- Leads ten 0.8 mm finger lines from five motor pulleys toward the wrist of a prosthetic forearm.
- Stands against the motor bed's front face: 64 mm wide, top edge at z 0. Datum is the bed's centre line at wrist-axis height; y to the thumb side, z up.
- Two 2.9 mm screws into the bed at y ±10.3, z −11.
- Lines pass at z 16.5: thumb y 27 and 33.5, middle −11 and 11, little −33.5 and −27. At z 23.5: index 15 and 23, ring −23 and −15. The first of each pair closes the digit.
- Closing lines pull up to 83 N; the thumb's turns 43° here.
- Springs of 4.5 mm diameter start 5 mm ahead, in the second lines.
- Motor leads pass below the lines, ahead of the bed, and must not touch them.
- The middle motor's lead comes out of the bed's front face at y 0, z −22.7, through an opening 6.5 mm wide from z −26.2 to −7.2. The guide must leave the lead and its plug a way out.
- The forearm's cover arches over the guide: its inner face is at about z 23 over y 38, and z 32 over y 29.
- Yearly need: 30.

The thumb's line sets the load: 83 N turned through 43° presses on its eye with 2 × 83 × sin 21.5° = 61 N. So the plate, 3 mm thick where it is screwed to the bed, doubles to 6 mm in the crown that holds the eyes. The crown is 76 mm wide, to reach past the outermost lines at 33.5 mm, and its upper corners are cut off.

The eyes are 3 mm, flared at both ends so that the braid doesn't run over a sharp edge.

A 3 mm shelf slopes forward and down from the plate, 22 mm long. The leads pass under or round it, and the springs above it. It has six slots and four notches.

It is a filament print in ABS, built on its rear face. The eyes then stand upright and come out round, and the shelf rises as a steep wall without support.

The model, in CadQuery:

```python
"""Front tendon guide.

The origin lies on the wrist axis and x runs toward the elbow: the bed's front face is at x 162, and its centre line at y 12.
"""

import cadquery as cq

CLEAR_D = 3.2
GROOVE_Z = 16.5
BED_Y = 12
BED_START = 162
BED_W = 64
FRONT_PITCH, REAR_RISE = 20.6, 7
GUIDE_T, GUIDE_PLATE, GUIDE_W, GUIDE_TOP, GUIDE_HOLE_D = 6, 3, 76, 28, 3
GUIDE_SCREW_Z, GUIDE_FOOT = -11, -16
SHELF_L, SHELF_ROOT, SHELF_DROP, SHELF_END_W = 22, 6, 7, 46
SHELF_SLOTS, SHELF_NOTCHES = (-18, -12, -5, 5, 12, 18), (-18, -12, 12, 18)

SERVO_Z = {"thumb": 0, "index": REAR_RISE, "middle": 0, "ring": REAR_RISE, "little": 0}
FRONT_HOLES = {"thumb": (27, 33.5), "index": (15, 23), "middle": (-11, 11), "ring": (-23, -15), "little": (-33.5, -27)}


def line_eye(x0, x1, y, z):
    """A tendon's hole through a guide, flared at both ends."""
    r = GUIDE_HOLE_D / 2
    return (
        cq.Workplane("XY")
        .polyline([(x0, 0), (x1, 0), (x1, r + 0.3), (x1 - 0.6, r), (x0 + 0.6, r), (x0, r + 0.3)])
        .close()
        .revolve(360, (0, 0, 0), (1, 0, 0))
        .translate((0, y, z))
    )


face = cq.Plane(origin=(BED_START, BED_Y, 0), xDir=(0, 1, 0), normal=(1, 0, 0))
wide, bar_foot, plate = GUIDE_W / 2, GROOVE_Z - 5, BED_START - GUIDE_PLATE
crown = [(wide, bar_foot), (wide, GROOVE_Z + 3), (wide - 9, GUIDE_TOP), (9 - wide, GUIDE_TOP), (-wide, GROOVE_Z + 3), (-wide, bar_foot)]
slope = cq.Plane(origin=(plate, BED_Y, SHELF_ROOT), xDir=(-SHELF_L, 0, -SHELF_DROP), normal=(-SHELF_DROP, 0, SHELF_L))

shelf = (
    cq.Workplane(slope)
    .polyline([(-1, 2 - BED_W / 2), (SHELF_L, -SHELF_END_W / 2), (SHELF_L, SHELF_END_W / 2), (-1, BED_W / 2 - 2)])
    .close()
    .extrude(-GUIDE_PLATE)
    .cut(cq.Workplane(slope).pushPoints([(SHELF_L - 9, y) for y in SHELF_SLOTS]).rect(6, 3.5).extrude(-GUIDE_PLATE))
    .cut(cq.Workplane(slope).pushPoints([(SHELF_L, y) for y in SHELF_NOTCHES]).rect(6, 3).extrude(-GUIDE_PLATE))
)

guide = (
    cq.Workplane(face)
    .polyline([(BED_W / 2 - 4, GUIDE_FOOT), (BED_W / 2 - 2, SHELF_ROOT - 4), *crown, (2 - BED_W / 2, SHELF_ROOT - 4), (4 - BED_W / 2, GUIDE_FOOT)])
    .close()
    .extrude(-GUIDE_PLATE)
    .union(cq.Workplane(face).polyline(crown).close().extrude(-GUIDE_T))
    .union(shelf)
)
for name, holes in FRONT_HOLES.items():
    for y in holes:
        guide = guide.cut(line_eye(BED_START - GUIDE_T, BED_START, BED_Y + y, SERVO_Z[name] + GROOVE_Z))
guide = guide.cut(
    cq.Workplane(face)
    .pushPoints([(side * FRONT_PITCH / 2, GUIDE_SCREW_Z) for side in (-1, 1)])
    .circle(CLEAR_D / 2)
    .extrude(-GUIDE_PLATE)
)

result = guide
```
